This jaw closes the underside of a data jack, helps to press the wires home and anchors the cable. Distances are y from the jack's face and z outward from the cable axis. It hinges in blind 2.76 mm holes at y 17.1, z 8.2, which end at x ±5.87 in ears whose outer faces are at x ±7.03. A shallow way in, 2.7 wide with its floor at x ±6.3, leads to each hole from the ear's edge at z 10.1. It pushes an organizer 14.9 high forward to y 28.2 with 68 N. The opposite jaw meets it at z 0; its legs, with inner faces at x ±7.2, carry barbs that reach in to x ±6.5, catch at z 6.1 and lie between y 35.6 and 37.6. Opening must stop at 45°, where the housing has a 45° wall in a recess 9.8 wide, through y 16.05, z 10.1. The cable is 5 to 8 mm across, is held by a tie and may be pulled rearward with 30 N. We need 1,000,000 a year in V-0 material, for -40 to 70 °C.

The cable sets the rear of this jaw: a trough with a 9 mm bore and a 1.05 wall runs out to y 43. Lugs on its rim, over the last 2.4, keep the tie from sliding off.

A 30 N pull puts 15 N on each pivot pin. An 8 mm cable's axis lies 7.7 inside the pivots' level, so the pull also tries to open the jaw: 30 x 7.7 / 19.5 = 12 N at the barbs.

Two keepers, 1.1 thick, give the barbs a bite of 0.5. Their faces slope by 10° to match the barbs, and chamfers lead these in.

A press wall 1.2 thick drives the organizer and ties the 1.05 cheeks together. The 2.6 pins are bevelled to snap into the ears. A tongue 9.4 wide lands on the housing's sloping wall at 45°.

All of this opens along z, so PC-ABS V0 in a two-plate mould will do.

The part in CadQuery (millimetres):

```python
"""Lower jaw. Drawn upside down: +z points away from the cable's axis, which is down in the jack."""

from math import radians, tan
import cadquery as cq

DRAFT, SHUT_OFF = 0.5, 3.5
PLAY = 0.1
JAW_W, JAW_Z, JAW_R, ROOF_Z, INNER_W = 16.5, 10.4, 0.5, 9.1, 14.4
JAW_FRONT, JAW_REAR, REAR_WALL, CUTOUT_Y, SEAM = 15, 35.3, 1.2, 20.3, 0.03
SEAM_FRONT, SEAM_REAR, SEAM_DROP, CORNER_R, INSIDE_R = 16.6, 33.1, 2, 1, 0.4
PIVOT_Y = 17.1
PIVOT_Z = 8.2
PIN_D = 2.6
PIN_TIP = 5.95
PIN_BEVEL = 0.65
RIB_Y, RIB_PITCH, RIB_L, RIB_W, RIB_H = 26.1, 2.15, 13.2, 0.5, 0.15
PRESS_Y, PRESS_T, PRESS_Z, PRESS_R = 27.9, 1.2, 0.3, 0.5
NOTCH_Y = 30.9
NOTCH_Z, SKIRT_X = 7.6, 6.2  # helps to pick the edges to round; half the width of the rear wall's foot
LEG_Z = -7.9
LEG_R = 0.8
CATCH_Z = 6.1
KEEPER_X = 7
KEEPER_T = 1.1
KEEPER_REAR = 37.6
CATCH_HOOK = 10
KEEPER_LEAD = 0.6
TONGUE_W, TONGUE_Y = 9.4, 17.7  # the lower jaw's stop
CABLE_D, TROUGH_WALL, TROUGH_END, LUG_L, LUG_H = 9, 1.05, 43, 2.4, 1.4


def lean(length, angle=DRAFT):
    """What the draft takes off a face over this length."""
    return length * tan(radians(angle))


def forward(y):
    """Workplane across the jack that extrudes toward the socket's face."""
    return cq.Workplane("XZ", origin=(0, y, 0))


def slab(points, half_width):
    """A profile in y and z, as thick to the left of the middle as to the right."""
    return cq.Workplane("YZ", origin=(-half_width, 0, 0)).polyline(points).close().extrude(2 * half_width)


def drafted(width, y):
    """A block from y = 0 to y whose sides lean in; the width is that at z = 0."""
    foot, top = width / 2 - lean(LEG_Z), width / 2 - lean(JAW_Z)
    return forward(y).polyline([(-foot, LEG_Z), (foot, LEG_Z), (top, JAW_Z), (-top, JAW_Z)]).close().extrude(y)


def arch(radius, length):
    """A round top on straight legs, from the trough's end forward."""
    return (
        forward(TROUGH_END)
        .moveTo(-radius, -LUG_H)
        .lineTo(-radius, 0)
        .threePointArc((0, radius), (radius, 0))
        .lineTo(radius, -LUG_H)
        .close()
        .extrude(length)
    )


JAW_NOSE = [(16.3, JAW_Z), (JAW_FRONT + lean(6), 8.4), (JAW_FRONT, 3.4), (SEAM_FRONT, 2.7), (SEAM_FRONT + lean(2.7, SHUT_OFF), SEAM), (SEAM_REAR, SEAM)]
LOWER_BACK = [(JAW_REAR, SEAM_DROP), (JAW_REAR - lean(7), 8.8), (33.4, JAW_Z)]


def hood_inside(back):
    """The inner faces of a jaw's roof and rear wall, in y and z."""
    (chamfer_y, chamfer_z), (top_y, _) = back[-2:]
    return [(CUTOUT_Y - INSIDE_R, ROOF_Z), (top_y - 0.4, ROOF_Z), (chamfer_y - REAR_WALL, chamfer_z - 0.6), (JAW_REAR - REAR_WALL, SEAM_DROP)]


def jaw_shell(outline, back):
    """What both jaws share: cheeks, hood, grip ribs, pivot pins and press wall."""
    jaw = (
        slab(outline, JAW_W)
        .edges("|X")
        .filter(lambda e: e.Center().z > NOTCH_Z)
        .fillet(CORNER_R)
        .intersect(drafted(JAW_W, TROUGH_END))
    )
    # The cheeks' outer edges, from the nose over the top to the rear wall's foot
    jaw = (
        jaw.edges()
        .filter(lambda e: abs(e.Center().x) > 1 and e.Center().z > 3.4)
        .fillet(JAW_R)
        .cut(drafted(INNER_W, JAW_REAR))
    )
    hood = (
        slab(
            [(CUTOUT_Y - INSIDE_R, JAW_Z), *hood_inside(back), (JAW_REAR, SEAM_DROP), *(p for p in back if p[1] > SEAM_DROP)],
            INNER_W / 2 + PLAY,
        )
        .edges("|X")
        .filter(lambda e: e.Center().y > RIB_Y and e.Center().z > NOTCH_Z - 1)
        .fillet(CORNER_R)
    )
    jaw = (
        jaw.union(hood)
        .edges("|Y")
        .filter(lambda e: abs(e.Center().z - ROOF_Z) < SEAM)
        .fillet(INSIDE_R)
    )
    # Cut-out that clears the housing's ears; its corners are round, since the cheeks bend there as the pins snap in
    cutout = (
        cq.Workplane("XY", origin=(0, CUTOUT_Y + lean(JAW_Z) - JAW_FRONT / 2, 0))
        .sketch()
        .rect(INNER_W, JAW_FRONT)
        .vertices()
        .fillet(INSIDE_R + lean(JAW_Z))
        .finalize()
        .extrude(JAW_Z, taper=DRAFT)
    )
    skirt = cq.Workplane("XY", origin=(0, JAW_REAR - REAR_WALL, SEAM)).box(
        2 * SKIRT_X, REAR_WALL, SEAM_DROP - SEAM, centered=(True, False, False)
    )
    ribs = (
        cq.Workplane("YZ", origin=(-RIB_L / 2, RIB_Y, JAW_Z + RIB_H - RIB_W / 2))
        .rarray(RIB_PITCH, 1, 3, 1)
        .circle(RIB_W / 2)
        .extrude(RIB_L)
    )
    # Pins, bevelled to ride over the housing's ears
    bevel_z = PIVOT_Z - PIN_D / 2 + PIN_BEVEL
    bevel = (
        forward(PIVOT_Y + PIN_D)
        .polyline([(PIN_TIP - 2, bevel_z + 3), (PIN_TIP + 2, bevel_z - 3), (PIN_TIP - 2, bevel_z - 3)])
        .close()
        .extrude(2 * PIN_D)
    )
    pins = (
        cq.Workplane("YZ", origin=(PIN_TIP, PIVOT_Y, PIVOT_Z))
        .circle(PIN_D / 2)
        .extrude(INNER_W / 2 - PIN_TIP)
        .cut(bevel)
        .mirror("YZ", union=True)
    )
    # Press wall: it arches over the cable, drives the organizer and keeps the cheeks from spreading
    press_top = ROOF_Z + PLAY
    flare = lean(press_top - PRESS_Z)
    wall = (
        slab(
            [(PRESS_Y, PRESS_Z), (PRESS_Y + PRESS_T, PRESS_Z), (PRESS_Y + PRESS_T + flare, press_top), (PRESS_Y - flare, press_top)],
            INNER_W / 2 + PLAY,
        )
        .edges("<Z")
        .edges("<Y")
        .fillet(PRESS_R)
        .cut(forward(JAW_REAR).circle(CABLE_D / 2 + PLAY).extrude(JAW_REAR))
    )
    return jaw.cut(cutout).union(skirt).union(ribs).union(pins).union(wall)


outside = CABLE_D / 2 + TROUGH_WALL
jaw = jaw_shell(JAW_NOSE + LOWER_BACK, LOWER_BACK)

# Tongue that stops the swing
tongue = cq.Workplane("XY", origin=(0, TONGUE_Y, ROOF_Z)).box(
    TONGUE_W, CUTOUT_Y + PLAY - TONGUE_Y, JAW_Z - ROOF_Z, centered=(True, False, False)
)

# Keepers for the upper jaw's barbs
inner, grown, top = KEEPER_X - KEEPER_T, lean(CATCH_Z - SEAM_DROP), CATCH_Z - 1.5 * PLAY
keepers = (
    forward(KEEPER_REAR)
    .polyline([
        (inner - grown, SEAM_DROP),
        (KEEPER_X - KEEPER_LEAD, SEAM_DROP),
        (KEEPER_X + grown, SEAM_DROP + 2 * KEEPER_LEAD),
        (KEEPER_X, top),
        (inner, top - lean(KEEPER_T, CATCH_HOOK)),
    ])
    .close()
    .extrude(KEEPER_REAR - JAW_REAR + REAR_WALL / 2)
    .mirror("YZ", union=True)
    .cut(slab([(KEEPER_REAR, SEAM_DROP), (KEEPER_REAR, CATCH_Z), (KEEPER_REAR - grown, CATCH_Z)], INNER_W / 2))
)

# Cable trough; its lugs keep a cable tie on
side = (
    slab(
        [
            (SEAM_REAR, SEAM),
            (TROUGH_END - LUG_L, SEAM),
            (TROUGH_END - LUG_L, -LUG_H),
            (TROUGH_END, -LUG_H),
            (TROUGH_END - lean(JAW_Z + LUG_H, SHUT_OFF), JAW_Z),
            (SEAM_REAR, JAW_Z),
        ],
        JAW_W / 2,
    )
    .edges("|X")
    .edges("<Z")
    .fillet(LEG_R)
)
trough = arch(outside, TROUGH_END - JAW_REAR + 2 * PLAY).intersect(side)

result = (
    jaw.union(tongue)
    .union(keepers)
    .union(trough)
    .cut(arch(CABLE_D / 2, TROUGH_END - NOTCH_Y))
)
```
